Between a tractor's left front wheel and its battery stands a large splash panel. Measure from the front axle's centre and from the ground. The nose meets it 540 mm ahead and the bonnet 1,372 mm up. The flank meets it along an arch, from 939 mm behind at 450 mm up to 270 mm behind at 1,360 mm. The axle passes below and rocks 10°. The tyre, 935 × 240 mm, runs 740 mm from the tractor's middle and steers about a pivot 525 mm from it: up to 40° with the tyre's rear edge inward, but only 31° with its front edge inward. Two 30 mm square tubes, one with a 4 mm lamp lead, come through 1,125 mm up, 200 mm ahead and 80 mm behind. Three rubber feet support it: 450 mm ahead and 250 mm behind at 1,125 mm up, and 150 mm behind at 900 mm up. Ten a year.

The panel is about 1.47 m long and 0.93 m high, curved, and lightly loaded by mud and water. At ten a year it is vacuum-formed from 4 mm ABS over a cheap mould and routed. ABS takes knocks, bonds well to the rubber feet and can be painted.

The whole shape opens outward, so that it leaves the mould in one direction and goes onto the tractor the same way.

The steered tyre decides the lower half. Below about 800 mm the surface is dished inward by up to about 16 mm where the tyre's edges swing closest. Above that the panel keeps its smooth line to nose and bonnet.

An open arch, up to about 770 mm high, lets the axle rock. Two windows, 38 mm square with rounded corners, pass the tubes with 4 mm to spare on each side, just enough for the lamp lead. The edges stand 4 mm from the nose, 4 to 6 mm from the flank and 4 mm under the bonnet. ABS grows about 0.09 mm per metre and kelvin, so 30 K of sun lengthens the 1.47 m panel by 4 mm. Gaps of 0.5 mm at the nose and 1 mm at the flank would give it only 1.5 mm of room; these give it 8 mm.

CAD program (build123d, mm):

```python
"""Cheek left, the splash panel.

Points are given in the tractor's frame: X to its left, Y to the rear, Z up, from the ground under the rear axle, 1900 behind the front axle.
The finished part has the same origin, but lies with X to the rear, Y up and Z to the tractor's left."""

import math
from collections import namedtuple
from functools import cache
from build123d import *

def circle(d, count, start=0):
    return [(d / 2 * math.cos(a), d / 2 * math.sin(a)) for k in range(count) for a in [math.radians(start + k * 360 / count)]]


STRINGER_Z = 1125
WING_ARMS = (-2100, -1820)
WALL = 4
BOND = 0.15  # added all round each window
WAIST = 1372  # seam under bonnet and upper shell
CHIN = 495
SILL = 450
NOSE_SEAM = -2440
BONNET_SEAM = -1650
SHUT_LINE = 4  # least gap to nose and flank, as the panel grows in the sun
PROW = [[(x, y, z) for x, y in line] for z, line in (
    (400, [(0, -2735), (70, -2714), (215, -2662), (298, -2618), (322, -2570), (338, -2430), (331, -2200), (300, -1900), (268, -1580), (275, -1260), (540, -1060), (860, -915)]),
    (580, [(0, -2735), (70, -2716), (215, -2665), (300, -2620), (322, -2570), (339, -2430), (331, -2200), (300, -1900), (268, -1580), (275, -1260), (540, -1070), (860, -925)]),
    (740, [(0, -2735), (70, -2719), (215, -2668), (300, -2620), (324, -2570), (340, -2430), (333, -2200), (302, -1900), (268, -1580), (280, -1270), (540, -1100), (850, -960)]),
    (900, [(0, -2722), (70, -2708), (215, -2655), (305, -2600), (337, -2555), (346, -2430), (346, -2200), (330, -1900), (305, -1600), (325, -1320), (560, -1160), (830, -1030)]),
    (1080, [(0, -2697), (70, -2683), (225, -2625), (325, -2565), (364, -2525), (367, -2420), (380, -2200), (400, -1900), (405, -1620), (440, -1420), (600, -1265), (790, -1140)]),
    (1250, [(0, -2672), (70, -2658), (235, -2600), (343, -2535), (379, -2498), (381, -2410), (397, -2200), (422, -1900), (436, -1640), (500, -1500), (580, -1390), (680, -1270)]),
    (1420, [(0, -2648), (70, -2634), (240, -2575), (353, -2515), (387, -2480), (389, -2400), (403, -2200), (424, -1900), (440, -1660), (460, -1560), (500, -1470), (560, -1380)]))]
WELL_TOP, WELL_DISH = 800, (0, 0, 0, 0, -8, 0, 22, 0, 7, 22, 0, 0)  # low in the well the cheeks are dished, for the tyre at full lock and full rock
WELL = [[(x - dish * (z < WELL_TOP), y, z) for (x, y, z), dish in zip(line, WELL_DISH)] for line in PROW]
Panel = namedtuple("Panel", "net frame trim rim windows lift wall corner", defaults=(None, (), 0, WALL, 0))
ASIDE = Plane.YZ


def lines(*points):
    return [[a, b] for a, b in zip(points, points[1:] + points[:1])]


def shifted(points, by):
    return [tuple(Vector(p) + Vector(by)) for p in points]


FRONT_ARCH = [(765, -961, SILL), (763, -973, 577), (756, -1008, 740), (737, -1082, 903), (719, -1137, 990), (691, -1202, 1078), (654, -1273, 1165), (597, -1355, 1250), (535, -1450, 1305), (475, -1546, 1338), (447, -1630, 1360)]
AXLE_ARCH = [(328, -2230, CHIN), (322, -2170, 640), (315, -2040, 745), (303, -1880, 770), (286, -1720, 730), (276, -1610, 620), (274, -1570, CHIN - 20)]
cheek_edge, cheek_top, cheek_foot = shifted(FRONT_ARCH, (0, -SHUT_LINE, -SHUT_LINE)), (385, NOSE_SEAM + SHUT_LINE, WAIST), (338, NOSE_SEAM + SHUT_LINE, CHIN)
cheek_back = (444, BONNET_SEAM - 1.5 * SHUT_LINE, WAIST)  # further back from the seam, as the flank's edge slants here
SHEET_EDGE = lines((0, NOSE_SEAM, SILL), (0, FRONT_ARCH[0][1], SILL), (0, FRONT_ARCH[0][1], WAIST), (0, NOSE_SEAM, WAIST))  # the sheet is formed out to the seams, then trimmed back
CHEEK = Panel(WELL, ASIDE, [cheek_edge, [cheek_edge[-1], cheek_back], [cheek_back, cheek_top], [cheek_top, cheek_foot], [cheek_foot, AXLE_ARCH[0]], AXLE_ARCH, [AXLE_ARCH[-1], cheek_edge[0]]])


def blend(points, t):
    """The point at t (0 at the first control point, 1 at the second, and so on) of a uniform cubic B-spline."""
    padded = [[2 * a - b for a, b in zip(points[0], points[1])], *points, [2 * a - b for a, b in zip(points[-1], points[-2])]]
    k = max(0, min(int(t), len(points) - 2))
    s = t - k
    weights = ((1 - s) ** 3, 3 * s**3 - 6 * s * s + 4, -3 * s**3 + 3 * s * s + 3 * s + 1, s**3)
    return [sum(w * p[i] for w, p in zip(weights, padded[k : k + 4])) / 6 for i in range(3)]


def spot(net, u, v):
    return Vector(blend([blend(row, v) if abs(k - min(max(u, 0), len(net) - 1)) < 3 else row[0] for k, row in enumerate(net)], u))


def normal(net, u, v):
    at = spot(net, u, v)
    return (spot(net, u + 1e-4, v) - at).cross(spot(net, u, v + 1e-4) - at).normalized()


def steps(a, b, per_span):
    count = max(round((b - a) * per_span), 6)
    return [a + (b - a) * k / count for k in range(count + 1)]


@cache
def lattice(net):
    """(u, v, point) all over a net, and a little beyond its border."""
    return [(u, v, blend(column, u)) for v in steps(-0.25, len(net[0]) - 0.75, 8) for column in [[blend(row, v) for row in net]] for u in steps(-0.25, len(net) - 0.75, 8)]


def trim_line(panel, gap=0):
    """The panel's outline as seen along its pull."""
    with BuildSketch(mode=Mode.PRIVATE) as sketch:
        with BuildLine():
            for stroke in panel.trim:
                points = [tuple(panel.frame.to_local_coords(Vector(p)))[:2] for p in stroke]
                closed = math.dist(points[0], points[-1]) < 1e-6
                Line(points) if len(points) == 2 else Spline(points[:-1] if closed else points, periodic=closed)
        make_face()
        if panel.corner:
            fillet(sketch.vertices(), panel.corner)
        if gap:
            offset(amount=gap)
    return sketch.sketch


def skin(panel, depth=0, margin=45):
    """The patch of the net round a panel, in the panel's frame, depth under its outer face."""
    frame, box = panel.frame, trim_line(panel).bounding_box()
    low = min(frame.to_local_coords(Vector(p)).Z for stroke in panel.trim for p in stroke) if panel.rim is None else panel.rim
    axes = [(tuple(a), a.dot(frame.origin)) for a in (frame.x_dir, frame.y_dir, frame.z_dir)]
    local = [(u, v, [a[0] * p[0] + a[1] * p[1] + a[2] * p[2] - o for a, o in axes]) for u, v, p in lattice(tuple(map(tuple, panel.net)))]
    us, vs = zip(*[(u, v) for u, v, (x, y, z) in local if box.min.X - margin < x < box.max.X + margin and box.min.Y - margin < y < box.max.Y + margin and z > low - margin])
    out = math.copysign(1, normal(panel.net, sum(us) / len(us), sum(vs) / len(vs)).dot(frame.z_dir)) * (panel.lift - depth)
    net, points = [[tuple(frame.to_local_coords(Vector(p))) for p in row] for row in panel.net], []
    for v in steps(min(vs), max(vs), 4):
        column, beside = ([blend(row, t) for row in net] for t in (v, v + 1e-4))
        points.append([at + (Vector(blend(column, u + 1e-4)) - at).cross(Vector(blend(beside, u)) - at).normalized() * out for u in steps(min(us), max(us), 4) for at in [Vector(blend(column, u))]])
    return Face.make_surface_from_array_of_points(points, tol=0.02)


def formed(panel, holes=()):
    """A sheet of even wall on the net, trimmed along its pull. Holes: (point, way, diameter) in the tractor's frame."""
    face = skin(panel._replace(trim=SHEET_EDGE))
    inward = -math.copysign(panel.wall, face.normal_at(0.5, 0.5).Z)
    sheet, outline, windows = Solid.thicken(face, inward), trim_line(panel), [trim_line(w, BOND) for w in panel.windows]
    reach = sheet.bounding_box(optimal=False)
    floor = reach.min.Z - 1 if panel.rim is None else panel.rim
    with BuildPart() as part:
        add(sheet, clean=False)
        extrude(Pos(Z=floor) * (outline - windows if windows else outline), reach.max.Z + 1 - floor, dir=(0, 0, 1), mode=Mode.INTERSECT, clean=False)
        for at, way, d in holes:
            with Locations(panel.frame.location.inverse() * Plane(at, z_dir=way).location):
                Cylinder(d / 2, 40, mode=Mode.SUBTRACT)
    return part.part


SLOTTED_CHEEK = CHEEK._replace(windows=[Panel(WELL, ASIDE, lines(*[(400, y + a, STRINGER_Z + b) for a, b in circle(54, 4, 45)]), corner=7) for y in WING_ARMS])


@cache
def make_cheek_left():
    return formed(SLOTTED_CHEEK)


result = make_cheek_left()
```
